Two people slide a drone's wing onto a carbon tube by hand, outdoors. The tube's square end catches on the mouth of the sleeve and frays. Please design an end piece that guides it in.

The tube is 60 mm outside and 54 mm inside. The sleeve's bore is 60.2 mm and runs past the tube's end. Taking the tube's end face as zero, a fixed ring stands across the sleeve at 15.5 mm; it is solid from 36 mm diameter outward. The piece may touch that ring with a hand push of about 200 N. Expect the tube to arrive 3 mm off centre. It stays in the tube for good, and must add little weight. Both ends of the tube need one: 80 a year.

The piece is a hollow cone with a spigot. At 80 a year, powder-printed PA12 needs no tool, and nylon slides on carbon without scratching it.

The cone is 15 mm long, so it stays 0.5 mm short of the ring. At 15° per side it narrows from 59.8 to 51.8 mm. Against the 60.2 mm bore, that catches an error of 4.2 mm, more than the 3 mm expected. The base is 0.1 mm under the tube's radius, so the nose never drags where the tube fits. But it has 0.2 mm of play all round in the bore, and the gap for adhesive can set it another 0.1 mm off the tube's centre. So the tube can arrive up to 0.3 mm off centre where the bore takes only 0.1 mm, and a square edge would still catch by 0.2 mm. So before the nose is bonded in, the tube's outer edge is sanded to a 0.3 mm chamfer, which clears the sleeve's mouth by 0.1 mm, and sealed with thin epoxy against fraying. Both ends of the tube get this.

The spigot is 10 mm long and 53.8 mm across, which leaves 0.1 mm all round for adhesive. A 0.5 mm chamfer starts it into the tube.

Spigot and tip have 2 mm walls. The tip's rim has 313 mm² and meets the solid part of the ring, so 200 N gives under 1 MPa.

CAD program (build123d, mm):

```python
"""Joiner nose. A hollow cone, whose spigot is bonded into the tube's end at z = 0.
The tube's outer edge is first sanded to a 0.3 mm chamfer and sealed."""

import math
from collections import namedtuple
from build123d import *

LEAD_IN = 0.5
ROOT_Y = 225
Tube = namedtuple("Tube", "d bore x z start end")  # carbon tubes
SLEEVE = Tube(64, 60.2, 511, 27, ROOT_Y + 0.5, 1250)
JOINER = Tube(60, 54, SLEEVE.x, SLEEVE.z, -725, 725)
TUBE_NOSE = (15, 15, 10, 2)  # leads the tube into the sleeve: length, taper angle, spigot, wall


def tan(a):
    return math.tan(math.radians(a))


tube = JOINER

length, angle, spigot, wall = TUBE_NOSE
r, plug = tube.d / 2 - 0.1, tube.bore / 2 - 0.1
tip = r - length * tan(angle)
with BuildPart() as nose:
    with BuildSketch(Plane.XZ):
        Polygon((plug - wall, -spigot), (plug - LEAD_IN, -spigot), (plug, LEAD_IN - spigot), (plug, 0), (r, 0), (tip, length), (tip - wall, length), (plug - wall, 0), align=None)
    revolve(axis=Axis.Z)

result = nose.part
```
